- Closes the rear of a servo motor over its encoder and carries the encoder lead's outlet.
- Datum: the motor housing's rear joint face; z rearward, y up from the shaft axis.
- Housing: outline 58 x 58.2 mm; a 52.85 mm spigot with an O-ring stands 5 mm out. Its end has M2.5 threads on radius 21.5 at 30°, 150° and 270°. Three other screws' heads stand on it at 0°, 120° and 240°, out to radius 25.5 and up to z = 7.5.
- Inside: a 46 mm board up to z = 16.5, notched 10.2 mm wide at those threads; wires reach z = 27.
- Outlet cover: sits on a flat at y = 33.3 from z = 13 to 29.5, with M2 screws at x ±8.6, z = 17. Its front part rests at y = 29.3.
- A rubber bush, 9.6 mm when free and squeezed to 9.2 mm, lies half below the flat, z = 13 to 18, with a 9 mm resin head behind it up to z = 19.2; the wires go down at z = 23.5.
- Hose jets, coolant mist, about 100 °C. A wall stands at z = 50.
- 30,000 a year.

A closed, domed shell with an outlet on top suits die casting in A380. A slide forms the pedestal, since its wire well and half-round bush bed open upward, across the main draw.

The mouth is turned to 53 mm to slide over the spigot and its O-ring, which leaves about 2.5 mm of wall at the rim. The cap bears on three inner bosses that meet the spigot's end at z = 5. The rim stops 0.4 mm short of the housing, so the screws load the bosses and never the rim.

The bosses start 5.6 mm wide, inside the board's notches, and widen toward the rear with 4.5° of taper. Deep counterbores bring the screws' seats down to z = 16.5, so 16 mm screws are long enough: over a 0.5 mm washer they reach 4 mm into the threads. The washers, 5 mm wide and of soft aluminium, must be fitted, since they seal the screw holes, which lead inside past the O-ring.

The dome ends at z = 30.5, and its hollow at 28.3 clears the wires. The pedestal's top is machined flat and tapped M2 for the outlet cover.

The model, in build123d:

```python
"""Encoder cap."""

import functools
import math
from build123d import *

STOCK = 0.5
DRAFT = 1.5
LEAD_IN = 0.4
M25_CLEAR = 2.9
PITCH = {2: 0.4, 2.5: 0.45, 3: 0.5, 5: 0.8}
CAP_AT = 124.5
CAP_SEAM = 0.4
HOUSING_REAR = (29, 29.1, 9, 10.3)
CAP_ROWS = [  # station, half width, half height, corner, half flat, lift
    (-STOCK, *HOUSING_REAR, 0), (4.5, 28.8, 28.8, 9.5, 9.8, 0), (8.8, 28.6, 28.6, 10.2, 9.3, 0), (13.4, 28.4, 28.4, 11.3, 8.5, 0), (16.8, 28.1, 28, 12.5, 7.4, 0.1),
    (20.3, 27.3, 27, 13.5, 6.1, 0.5), (23.5, 26, 25.2, 14, 4.9, 1.4), (26.2, 24.2, 22.7, 13.8, 3.8, 2.7), (28.3, 21.8, 19.6, 12.8, 2.9, 4.1),
    (29.7, 18.8, 16.2, 11.2, 2.2, 5.3), (30.5, 15.2, 12.6, 9.2, 1.6, 6.2)]
CAP_ROOM = [  # station, half width, half height, lift
    (-1, 26.2, 26.2, 0), (4.5, 26, 26, 0), (8.5, 25.8, 25.8, 0), (12.5, 25.6, 25.6, 0), (16.5, 25.3, 25.3, 0.1), (19.7, 24.8, 24.6, 0.5),
    (22.5, 23.7, 23, 1.3), (24.8, 22.1, 20.8, 2.5), (26.6, 19.9, 18, 3.9), (27.7, 17.2, 14.9, 5), (28.3, 14, 11.6, 5.9)]
CAP_REGISTER_D = 53
CAP_REGISTER_L = 5
CAP_SCREW_R, CAP_SCREW_ANGLES, CAP_BOSS_D, CAP_BOSS_TAPER, CAP_SEAT, CAP_BORE_D = 21.5, (30, 150, 270), 5.6, 4.5, 16.5, 5.4
HOOD_R = 6
HOOD_WALL = 1.4
EAR_X = 8.6
EAR_R = 2.8
EAR_L = 8
OUTLET_THREAD = (2, 5)
PEDESTAL_AT, SIGNAL_SCREW_AT, SIGNAL_WELL_AT, PEDESTAL_Y, PEDESTAL_FOOT_Y = 137.5, 141.5, 148, 33.3, 18
TROUGH_W = 17
TROUGH_Y = 29.3
UP = (Align.CENTER, Align.CENTER, Align.MIN)


def polar(r, angle):
    return r * math.cos(math.radians(angle)), r * math.sin(math.radians(angle))


def spots(r, angles):
    return [polar(r, a) for a in angles]


def lean(depth, angle=DRAFT):
    return depth * math.tan(math.radians(angle))


def level(y):
    """The plane at height y, seen from above: its x is the piece's x, its y the piece's -z."""
    return Plane((0, y, 0), x_dir=(1, 0, 0), z_dir=(0, 1, 0))


def figure(points, plane=Plane.XZ):
    """A closed outline; a third number rounds that corner. On XZ it is the half section (r, z) of a round piece."""
    with BuildSketch() as sketch:
        with BuildLine():
            Polyline([p[:2] for p in points], close=True)
        make_face()
        for x, y, radius in (p for p in points if len(p) > 2):
            fillet(sketch.vertices().sort_by_distance((x, y, 0))[0], radius)
    face = sketch.face()
    return plane * (face if face.normal_at().Z > 0 else -face)


def bore_cut(profile):
    return figure([(0, profile[0][1]), *profile, (0, profile[-1][1])])


def body_section(z, half_w, half_h, corner, flat, lift=0):
    """Round sides, joined by tangents to the corners of a flat top and bottom."""
    side = min(half_w, half_h)
    shift, high = half_w - side, half_h - corner
    normal = math.degrees(math.atan2(high, flat) - math.acos((side - corner) / math.hypot(flat, high)))
    px, py = Vector(shift, 0) + Vector(polar(side, normal)), Vector(shift + flat, high) + Vector(polar(corner, normal))
    with BuildSketch() as sketch:
        with BuildLine():
            for s in (1, -1):
                ThreePointArc((s * px.X, -s * px.Y), (s * half_w, 0), (s * px.X, s * px.Y))
                Line((s * px.X, s * px.Y), (s * py.X, s * py.Y))
                RadiusArc((s * py.X, s * py.Y), (s * (shift + flat), s * half_h), -corner)
                Line((s * (shift + flat), s * half_h), (-s * (shift + flat), s * half_h))
                RadiusArc((-s * (shift + flat), s * half_h), (-s * py.X, s * py.Y), -corner)
                Line((-s * py.X, s * py.Y), (-s * px.X, s * px.Y))
        make_face()
    return Pos(0, lift, z) * sketch.face()


def mouth(d, z=0):
    """Half section of a bore's lead-in."""
    return [(d / 2 + LEAD_IN, z), (d / 2, z + LEAD_IN)]


CAP_INSIDE = [*mouth(CAP_REGISTER_D, CAP_SEAM), (CAP_REGISTER_D / 2, CAP_REGISTER_L), (CAP_SCREW_R - CAP_BOSS_D, CAP_REGISTER_L)]


def tapped_hole(d, depth):
    """Half section of a blind thread with its tap drill, from z = 0 inward."""
    core, drilled = (d - PITCH[d]) / 2, depth + 3 * PITCH[d]
    return [(0, 0), (d / 2, 0), (d / 2, depth), (core, depth), (core, drilled), (0, drilled + lean(core, 20))]


def thread_cutter(d, depth):
    with BuildPart() as cutter:
        revolve(figure(tapped_hole(d, depth)), Axis.Z)
    return cutter.part


@functools.cache
def cap_dome():
    with BuildPart() as dome:
        loft([body_section(*row) for row in CAP_ROWS])
    return dome.part


@functools.cache
def cap_room():
    """The hollow of the cap, less the three screw bosses."""
    with BuildPart() as room:
        for z, half_w, half_h, lift in CAP_ROOM:
            with BuildSketch(Plane.XY.offset(z)), Locations((0, lift)):
                Ellipse(half_w + 0.01, half_h)
        loft()
        with BuildSketch(Plane.XY.offset(CAP_REGISTER_L - STOCK)):
            with PolarLocations(CAP_SCREW_R + CAP_BOSS_D, len(CAP_SCREW_ANGLES), CAP_SCREW_ANGLES[0]):
                SlotCenterToCenter(2 * CAP_BOSS_D, CAP_BOSS_D)
        extrude(amount=CAP_ROWS[-1][0], taper=-CAP_BOSS_TAPER, mode=Mode.SUBTRACT)
    return room.part


@functools.cache
def cap_pedestal():
    """Pedestal of the encoder outlet, with the pad of its trough."""
    front, well, top = PEDESTAL_AT - CAP_AT, SIGNAL_WELL_AT - CAP_AT, PEDESTAL_Y + STOCK
    with BuildPart() as pedestal:
        with BuildSketch(level(top)):
            with Locations((0, -well + HOOD_R / 4)):
                SlotCenterToCenter(HOOD_R / 2, 2 * HOOD_R, rotation=90)
        extrude(amount=PEDESTAL_FOOT_Y - top, taper=-DRAFT)
        with BuildSketch(level(top)), Locations((0, -front - EAR_L / 2)):
            RectangleRounded(2 * (EAR_X + EAR_R), EAR_L, 1)
        extrude(amount=PEDESTAL_FOOT_Y - top, taper=-DRAFT)
        with BuildSketch(level(TROUGH_Y)), Locations((0, STOCK)):
            Rectangle(TROUGH_W + 0.6, front + 2, align=(Align.CENTER, Align.MAX))
        extrude(amount=-3)
    return pedestal.part


@functools.cache
def cap_well():
    """The way of the encoder wires: a half-round bed for grommet and potting, then down into the cap."""
    r, well, top = HOOD_R - HOOD_WALL, SIGNAL_WELL_AT - CAP_AT, PEDESTAL_Y + STOCK
    with BuildPart() as way:
        with BuildSketch(level(top + 1)), Locations((0, -well)):
            Circle(r - 0.2)
        extrude(amount=PEDESTAL_FOOT_Y - top - 1, taper=2)
        with BuildSketch(Plane.XY.offset(PEDESTAL_AT - CAP_AT - 1)), Locations((0, PEDESTAL_Y)):
            Circle(r)
            Rectangle(2 * r, r, align=(Align.CENTER, Align.MIN))
        extrude(amount=SIGNAL_WELL_AT - PEDESTAL_AT - 1.5)
    return way.part


def cap_counterbores():
    with BuildPart() as bores:
        with BuildSketch(Plane.XY.offset(CAP_SEAT)), Locations(spots(CAP_SCREW_R, CAP_SCREW_ANGLES)):
            Circle(CAP_BORE_D / 2)
        extrude(amount=CAP_ROWS[-1][0] - CAP_SEAT, taper=-DRAFT)
    return bores.part


@functools.cache
def cap_casting():
    with BuildPart() as casting:
        add(cap_dome())
        add(cap_pedestal())
        add(cap_room(), mode=Mode.SUBTRACT)
        add(cap_well(), mode=Mode.SUBTRACT)
        add(cap_counterbores(), mode=Mode.SUBTRACT)
    return casting.part


with BuildPart() as cap:
    add(cap_casting())
    split(bisect_by=Plane.XY.offset(CAP_SEAM), keep=Keep.TOP)
    split(bisect_by=level(PEDESTAL_Y), keep=Keep.BOTTOM)
    revolve(bore_cut(CAP_INSIDE), Axis.Z, mode=Mode.SUBTRACT)
    with Locations(spots(CAP_SCREW_R, CAP_SCREW_ANGLES)):
        Cylinder(M25_CLEAR / 2, CAP_SEAT, align=UP, mode=Mode.SUBTRACT)
    with Locations([Location((s * EAR_X, PEDESTAL_Y, SIGNAL_SCREW_AT - CAP_AT), (90, 0, 0)) for s in (1, -1)]):
        add(thread_cutter(*OUTLET_THREAD), mode=Mode.SUBTRACT)

result = cap.part
```
